We need 1,000 adapters a year that hold a field lens under a laser's mirror scanner, as near to the mirrors as possible, and centre the scanner in a 58 H7 hole through the 8 mm bed it stands on. The lens weighs 0.10 kg, is screwed in by hand and has an M39 × 1 thread 6 mm long above a shoulder 57 mm across, which is to lie 2.5 mm below the scanner's flat underside. In that underside, round the lens axis, are a recess 43 mm wide and 4 mm deep and four M3 threads at ±20 mm across and ±14 mm along.

The lens wants 6 mm of thread, but its shoulder may lie only 2.5 mm below the scanner. So the ring has a thin flange and a collar. The flange is 2.5 mm thick; the collar, 42 mm outside, rises another 3.5 mm into the scanner's recess and stops 0.5 mm short of its floor. All 6 mm of thread engage. A plain flange 6 mm thick would hang the lens 3.5 mm lower.

The flange's rim is 57.94 mm, a close fit in the 58 mm hole, and so sets the scanner's place on the bed.

The lens's shoulder closes over the four screws, which stand 24.4 mm from the axis, so their heads must be sunk flush. An M3 countersunk head is 6.7 mm wide and just fits between thread and rim, with 1.2 mm left outside.

It is turned from 6061-T6, which keeps rim and thread concentric, then drilled and countersunk on the mill and anodised.

The part in CadQuery (millimetres):

```python
"""Lens ring, way up as fitted; z = 0 is the lens's shoulder, and the scanner's underside lies at z = 2.5."""

import cadquery as cq

SIDES = (1, -1)
CLEAR = {1.6: 1.8, 2: 2.4, 2.5: 2.9, 3: 3.4, 4: 4.5, 5: 5.5}  # ISO 273 medium
LENS_THREAD = (39, 1, 6)
RING_D = 58
RING_T = 2.5
RING_PLAY = 0.06
RING_COLLAR = 42
RING_SCREWS = [(a * 20, b * 14) for a in SIDES for b in SIDES]


def countersink(body, points, face, d):
    """For ISO 10642 heads."""
    return (
        body.faces(face)
        .workplane(origin=(0, 0, 0))
        .pushPoints(points)
        .cskHole(CLEAR[d], 2 * 1.12 * d, 90)
    )


collar = cq.Workplane("XY").circle(RING_COLLAR / 2).extrude(LENS_THREAD[2])

ring = (
    cq.Workplane("XY")
    .circle((RING_D - RING_PLAY) / 2)
    .extrude(RING_T)
    .union(collar)
    .faces("<Z")
    .workplane(origin=(0, 0, 0))
    .hole(LENS_THREAD[0])  # M39 x 1
)
ring = countersink(ring, RING_SCREWS, "<Z", 3)

result = ring
```
